Each rotor duct of a drone is bolted to three brackets, and this part is the visible fixing on the duct's outer face. From that face inward lie 1.5 mm of plastic duct wall and a 5 mm plastic bracket floor, both with an 8.2 mm hole. From the far side comes an M5 x 12 screw with a nylon patch on its thread and a washer of 15 x 1 mm. The joint must stay tight for years of vibration at up to 65 Hz, although both plastics creep under load. A knock of 240 N on the duct's rim may pass through a single fixing. It sits outdoors in plain view, and 600 are needed a year.

Plastic creeps, so a screw that clamps only plastic works loose. I give this nut an 8 mm spigot that passes through wall and bracket and stops the washer. The screw is then tight on metal, and its nylon patch keeps it from unscrewing.

The spigot is 6.4 mm long against 6.5 mm of plastic. The last 0.1 mm is squeezed, which takes out the rattle but limits the load on the plastic. A fixed 6.4 mm would work only if the plastic were true to size, and wall and floor together can easily stray by 0.2 mm: the joint would then rattle, or the washer might not reach the spigot. So I have the spigot turned 7 mm long, and then faced to 0.1 mm less than the plastic measured at its own hole.

The head is 20 mm across and 7 mm high. It bears on about 260 mm², so even 240 N presses the duct's wall with only 0.9 MPa. Its outer edge has a 2 mm chamfer. The M5 thread runs right through, and the screw ends 2.4 mm below the visible face.

The head must be held while the screw is driven or undone. If it were round all over, it could turn with the screw, and pliers would scar it. So it has two flats for a spanner, 17 mm across, from 2 mm above the duct's wall up into the chamfer. The face that bears on the wall stays whole.

All its features but these flats are round, so it is turned from 6061 bar, tapped and parted off in one go. The flats are then milled, the spigot is faced to suit its hole and its end chamfered again by 0.3 mm, and the face that shows is finished and polished.

CAD program (build123d, mm):

```python
"""Ring button."""

from functools import cache
from build123d import *

GLUE = 0.1
RING_WALL = 0.8
RING_SKIN = 0.6
RING_LAP_T = RING_WALL + GLUE + RING_SKIN
HANGER_FLOOR = 5
BUTTON_D, BUTTON_H, BUTTON_SPIGOT_D, BUTTON_SQUEEZE = 20, 7, 8, 0.1
BUTTON_SPIGOT = RING_LAP_T + HANGER_FLOOR - BUTTON_SQUEEZE  # for plastic true to size; turned 7 long, then faced to suit its own hole
BUTTON_FLATS, BUTTON_FLATS_Z = 17, 2  # for a spanner: width across, and where they start above the duct's wall


def turned(outline):
    """A closed outline of (radius, z), ready to revolve about z."""
    with BuildSketch(Plane.XZ, mode=Mode.PRIVATE) as half:
        Polygon(*outline, align=None)
    return half.sketch


BUTTON_OUTLINE = [(BUTTON_SPIGOT_D / 2 - 0.3, -BUTTON_SPIGOT), (BUTTON_SPIGOT_D / 2, 0.3 - BUTTON_SPIGOT), (BUTTON_SPIGOT_D / 2, 0), (BUTTON_D / 2, 0),
                  (BUTTON_D / 2, BUTTON_H - 2), (BUTTON_D / 2 - 2, BUTTON_H)]


@cache
def make_ring_button():
    """The nut outside the duct. Its spigot passes through wall and hanger and stops the washer, so the screw is tight on metal."""
    with BuildPart() as button:
        revolve(turned([(2.5, -BUTTON_SPIGOT), *BUTTON_OUTLINE, (2.5, BUTTON_H)]), Axis.Z)
        with Locations(*[(s * (BUTTON_FLATS + BUTTON_D) / 2, 0, BUTTON_FLATS_Z + BUTTON_H / 2) for s in (-1, 1)]):
            Box(BUTTON_D, BUTTON_D, BUTTON_H, mode=Mode.SUBTRACT)
    return button.part


result = make_ring_button()
```
